We need the post that carries either a small windmill head or a balanced, freely turning beam above a toy's base. Take the base's top face as datum.

- **Base:** a blind socket 7.5 mm deep. Its bore is 5.66 mm at first and 5.5 mm from 4.2 mm down. It is closed all round and does not spring.
- **Windmill head:** its underside stands at 120 mm. It has a springy 2.5 mm bore that takes a pin up to 6 mm long.
- **Beam, used in its place:** a cup rounded to 1.3 mm radius, 2.6 mm deep and flared by 25°, with its apex at 124.5 mm. The loaded beam weighs 30 g and must turn with almost no friction.
- **Wires:** two, 1.2 mm thick, run the full height and must stay put.

A child pushes the head on with about 20 N and pulls the post out with up to 30 N, many times. Window sill, 60 °C. 300,000 a year.

Two different ends and a tidy run for the wires settle this piece. It is moulded in ABS, parted along its axis.

- **Body:** it is up to 12.2 mm thick. Solid, that would sink, so it is a 1.5 mm wall open along one side. Ribs at 20, 60 and 100 mm stiffen the open side.
- **Wires:** each rib has a 1 mm notch that pinches the 1.2 mm wires.
- **Plug:** 5.6 mm in a 5.5 mm socket. The socket cannot spring, so the plug does: it is bored to 3.2 mm and slit down one side. A slide in the mould forms the bore.
- **Collar:** 9.6 mm across; it seats on the base.
- **Tip:** 2.6 mm over a short land for the head's bore, then 2.4 mm as a pilot. Its end is a full dome of 1.2 mm radius. A rounding of 1.1 mm radius about a 0.2 mm flat would miss the beam's need: its centre would lie 0.1 mm off the axis, so the 1.3 mm cup would touch it at an angle whose sine is 0.1 / (1.3 - 1.1) = 0.5, on a ring of 1.3 x 0.5 = 0.65 mm radius, and rub there. With the dome, still less than the cup's 1.3 mm, the tip carries the beam on its point. At 4.5 mm long it holds the cup's rim 1.9 mm clear of the shoulder, which leaves room to tilt.

CAD program (FreeCAD, mm):

```python
"""Mast."""

import math
import FreeCAD as App
import Part
from FreeCAD import Vector

PIN_LAND, PILOT = 1.4, 0.1  # a pin is full size only where its socket springs, and thinner by PILOT a side beyond
DRAFT = 0.7
LEAD_IN = 0.3
PIN = 2.6  # the tip's land, for the head's bore
LEAD_D = 1.2  # the loose wires, over their PVC
MAST_L, PLUG_D, PLUG_L, COLLAR_D, COLLAR_H, TIP_L = 120, 5.6, 7, 9.6, 1.8, 4.5
MAST_ROWS = [(0, 3.7), (20, 5.1), (55, 6.1), (90, 5.1), (110, 3.7), (MAST_L, 2.8)]  # height, radius
MAST_WALL, MAST_RIBS, MAST_RIM = 1.5, (20, 60, 100), 0.42
PLUG_BORE = 3.2
PLUG_SPLIT = 1.2
SLOPE = math.tan(math.radians(DRAFT))
X, Y, Z = Vector(1, 0, 0), Vector(0, 1, 0), Vector(0, 0, 1)


def outline(*corners):
    return Part.Face(Part.makePolygon([*corners, corners[0]]))


def peg(x, y, z, diameter, length, land=None, end=0.0):
    """A round pin from its root at z; a negative length runs down. Beyond a land it thins to a pilot. Its end is chamfered, or rounded with the radius end: a full dome if that is the pin's own radius there."""
    r, way, long = diameter / 2, math.copysign(1, length), abs(length)
    tip = r - PILOT if land else r
    shank = [(0, long), (0, 0), (r, 0), *([(r, land), (tip, land + 0.4)] if land else []), (tip, long - (end or LEAD_IN))]
    flat = (tip - (end or LEAD_IN * 0.8), long)
    section = [flat, *shank] if flat[0] > 0.001 else shank  # a full dome has no flat
    points = [Vector(across, 0, way * along) for across, along in section]
    if end:
        bend = end * math.sqrt(0.5)
        middle = Vector(tip - end + bend, 0, way * (long - end + bend))
        nose = Part.Arc(points[-1], middle, points[0]).toShape()
    else:
        nose = Part.LineSegment(points[-1], points[0]).toShape()
    face = Part.Face(Part.Wire([*Part.makePolygon(points).Edges, nose]))
    return face.revolve(Vector(), Z, 360).translated(Vector(x, y, z))


def mast_profile(side, radius, back=0):
    """The mast's side line with each radius r turned into radius(r), towards side, closed along the axis or along a line at back."""
    points = [side * radius(r) + Z * z for z, r in MAST_ROWS]
    curve = Part.BSplineCurve()
    curve.interpolate(points)
    rest = Part.makePolygon([points[-1], side * back + Z * MAST_L, side * back, points[0]])
    return Part.Face(Part.Wire([curve.toShape(), *rest.Edges]))


reach = COLLAR_D
ends = [COLLAR_H + 0.7, *MAST_RIBS, MAST_L - 1]
bays = []
for low, high in zip(ends, ends[1:]):
    wide, narrow = 0.45, 0.45 + 2 * reach * SLOPE
    bay = outline(
        Vector(-reach, -reach, low + narrow),
        Vector(reach, -reach, low + wide),
        Vector(reach, -reach, high - wide),
        Vector(-reach, -reach, high - narrow),
    )
    bays.append(bay.extrude(Y * (2 * reach)))

hollow = mast_profile(Y, lambda r: r - MAST_WALL).revolve(Vector(), Z, 180)
sides = [mast_profile(side, lambda r: r - MAST_WALL).extrude(X * reach) for side in (Y, Y * -1)]
# the open side is cut back to a flat rim
opening = mast_profile(X, lambda r: r * MAST_RIM, reach).translated(Y * -reach).extrude(Y * (2 * reach))
hollow = hollow.multiFuse([*sides, opening]).removeSplitter()
hollow = hollow.common(Part.makeCompound(bays))

collar = Part.makeCylinder(COLLAR_D / 2, COLLAR_H)
collar = collar.makeFillet(0.9, [e for e in collar.Edges if e.CenterOfMass.z > COLLAR_H - 0.01])
mast = collar.fuse(mast_profile(X, lambda r: r).revolve(Vector(), Z, 360))
mast = mast.fuse(peg(0, 0, 0, PLUG_D, -PLUG_L))
# the tip ends in a full dome, as wide as its pilot: the beam turns on a point
mast = mast.fuse(peg(0, 0, MAST_L, PIN, TIP_L, PIN_LAND, PIN / 2 - PILOT)).removeSplitter()
root = [
    e for e in mast.Edges
    if not e.Degenerated and abs(e.CenterOfMass.z - MAST_L) < 0.01 and e.Length < 2 * math.pi * PIN * 0.6
]
mast = mast.makeFillet(0.25, root)
mast = mast.cut(hollow)
bore_l = PLUG_L + 0.8
mast = mast.cut(Part.makeCone(PLUG_BORE / 2, PLUG_BORE / 2 - bore_l * math.tan(math.radians(1)), bore_l, Vector(0, 0, -PLUG_L)))
mast = mast.cut(Part.makeBox(PLUG_D, PLUG_SPLIT, PLUG_L - LEAD_IN, Vector(0, -PLUG_SPLIT / 2, -PLUG_L)))
# a notch in each rib pinches the two long wires
floor, wide = LEAD_D / 2 - 1.1, LEAD_D / 2 - 0.1
for z in MAST_RIBS:
    notch = [(floor, -wide), (reach, -wide - SLOPE * reach), (reach, wide + SLOPE * reach), (floor, wide)]
    mast = mast.cut(outline(*[Vector(x, y, z - 1) for x, y in notch]).extrude(Z * 2))

result = mast.removeSplitter()
Part.show(result)
```
